- Root of a small bracket that holds a depth camera ahead of a tow tractor's mast.
- Datum: the middle of a cable hole, 20 mm across, in the mast's vertical front sheet.
- That sheet has two M4 clinch nuts, level with the hole and 19 mm to each side.
- Two 3 mm side arms stand upright on the sheet, with inner faces 54 mm apart. Their rear edges run from 23 mm below the datum to 19 above. The foot joins them.
- The camera's cable and plug pass through the hole. The grommet is picked to suit the sheets it lines.
- The camera weighs 0.12 kg, and its front is 155 mm ahead. Allow for a 100 N knock downward there.
- Indoor use. The yearly need is 150.

A knock on the camera is what counts. 100 N at 155 mm tips the bracket about its lower edge, 23 mm below the screws, and pulls each screw with about 340 N.

The screws sit 8 mm inside the arms, so the foot bends by 2.7 N m on each side. Beside the cable hole 22 mm of its height remain. There a 3 mm plate sees at most 82 MPa, while 2 mm could see 184, near the yield of DC01. Three millimetres also matches the arms, which makes even welds.

The foot is a flat DC01 rectangle, 54 × 42 mm, that fills the space between the arms and holds them square while they are welded. Laser cutting gives the outline, two 4.5 mm screw holes and the 20 mm cable way in one go. Between way and screw hole, 6.7 mm of metal remains.

The part in OpenSCAD (millimetres):

```openscad
// Camera foot.

$fn = 96;

sides = [-1, 1];  // right, left
clearance_m4 = 4.5;  // ISO 273, medium
arm_half = 30;
arm_t = 3;
arm_h = 42;
arm_screws = [for (s = sides) s * 19];
arm_way_d = 20;
arm_root = -arm_h / 2 - 2;
eps = 0.01;

// A hole along x, through the thickness of the foot.
module hole(diameter, y = 0) {
    translate([-eps, y, 0])
        rotate([0, 90, 0])
            cylinder(d = diameter, h = arm_t + 2 * eps);
}

difference() {
    translate([0, -(arm_half - arm_t), arm_root])
        cube([arm_t, 2 * (arm_half - arm_t), arm_h]);
    for (y = arm_screws)
        hole(clearance_m4, y);
    hole(arm_way_d);
}
```
